A hand override on a solenoid valve needs a slim rod that pulls the armature up from outside the oil. Heights are from a shelf inside the armature, valve shut.

- Shelf: a 2 mm hole with a 3.3 mm recess below it. The rod must start to lift the shelf after rising 1 mm, with about 14 N.
- The pilot pin's top is at -5.2. The coil raises shelf and pin by 2.5 while the rod stays still, and nothing may then touch.
- The rod crosses the solenoid's working gap and must not disturb the flux.
- Seal: O-ring 1.42 x 1.52. Guide hole 1.55.
- Knob: 1.55 socket with its floor at +59.1. A 1.5 mm cross pin, its axis at +56.75 and 1.2 off centre, must key the rod lengthwise at any angle.
- Oil at 207 bar pushes the rod into the socket. Resetting pushes it back.

10,000 are needed each year.

Stainless 304 suits a rod that crosses the magnetic gap and runs in a seal. Turning it from bar as thick as its head would cut away nearly three quarters of the metal, so it is cold-headed from wire, then ground and polished.

The shank is 1.5 mm, which keeps the oil's push to 1.77 mm² × 20.7 MPa = 37 N. The head is 2.9 mm across and 0.9 mm high. It takes about 3.4 mm of wire, and it clears the recess while overlapping the shelf's hole. With a length of 61 mm, its underside stays 0.8 mm above the pilot pin when the coil lifts.

The cross pin engages a round groove of 0.8 mm radius, cut all the way round so that the rod needs no angular setting. The groove leaves a 0.8 mm core, the weakest section. There the oil's 37 N makes about 73 MPa, and seal drag adds to that during resetting. A 0.3 mm chamfer on the upper end leads it through the seal and into the knob.

The model, in OpenSCAD:

```openscad
// Pull rod. Z = 0 is the underside of its head, 1.9 mm below the armature's shelf with the valve shut and the knob latched.
// Names ending in _AT are heights above the valve's lower end in that same state.

$fn = 96;

TAN30 = tan(30);
EDGE = 0.3;  // broken edges
STROKE = 2.5;  // armature, pilot pin and poppet
NOTCH = 0.8;  // depth of the latch notch
PUSH = 1;  // the push that frees the knob from it
IDLE = 1;  // the rod rises so far before it lifts the armature
ROD_DROP = STROKE + NOTCH;  // from the latched rod down to the pilot pin, which backs it while the knob is pinned
CAGE_L = 29.5;
SEAT_D = 9;
SEAT_Z = 8;
ADAPTER_L = 24.7;
CAGE_FLOOR_Z = 12.2;
SOCKET_L = 7;
TUBE_L = 33.7;
SPIGOT_L = 7.2;
POLE_L = 32.8;
POPPET_NOSE_D = 8;
CUP_Z = 13;
PILOT_HOLE_D = 0.75;
PILOT_LEAD_D = 1.15;
TIP_D = 0.4;
PIN_L = 15;
T_LIP = 2;
T_HEIGHT = 2;
ROD_D = 1.5;
ROD_HEAD_D = 2.9;
ROD_HEAD_L = 0.9;
ROD_GROOVE_R = 0.8;
RECESS_L = T_LIP + T_HEIGHT + ROD_DROP + ROD_HEAD_L + IDLE;
GUIDE_L = 32.4;
GUIDE_HEAD_Z = 24.4;
LATCH_PIN_D = 1.5;
LATCH_PIN_Y = 1.2;
SLOT_W = 1.8;
SLOT_Z = 25.2;
NOTCH_TOP_Z = SLOT_Z + SLOT_W + NOTCH;
KNOB_STEM_L = 12;
ROD_SOCKET_L = 8;
ADAPTER_AT = CAGE_L - CAGE_FLOOR_Z;
TUBE_AT = ADAPTER_AT + ADAPTER_L - SOCKET_L;
POLE_AT = TUBE_AT + TUBE_L - SPIGOT_L;
GUIDE_AT = POLE_AT + POLE_L - GUIDE_HEAD_Z;
KNOB_AT = GUIDE_AT + GUIDE_L + PUSH - KNOB_STEM_L;
LATCH_AT = GUIDE_AT + NOTCH_TOP_Z - LATCH_PIN_D / 2;  // the pin's axis
POPPET_AT = SEAT_Z - (SEAT_D - POPPET_NOSE_D) / 2;
PIN_AT = POPPET_AT + CUP_Z - (PILOT_LEAD_D - PILOT_HOLE_D) / 2 - (PILOT_HOLE_D - TIP_D) / 2 / TAN30;
ARMATURE_AT = PIN_AT + PIN_L - T_LIP - T_HEIGHT;
ROD_AT = ARMATURE_AT + RECESS_L - IDLE - ROD_HEAD_L;
ROD_L = KNOB_AT + ROD_SOCKET_L - ROD_AT;

module rod() {
    rotate_extrude()
        difference() {
            polygon([
                [0, 0],
                [ROD_HEAD_D / 2, 0],
                [ROD_HEAD_D / 2, ROD_HEAD_L],
                [ROD_D / 2, ROD_HEAD_L],
                [ROD_D / 2, ROD_L - EDGE],
                [ROD_D / 2 - EDGE, ROD_L],
                [0, ROD_L]
            ]);
            // latch groove
            translate([LATCH_PIN_Y, LATCH_AT - ROD_AT])
                circle(ROD_GROOVE_R);
        }
}

rod();
```
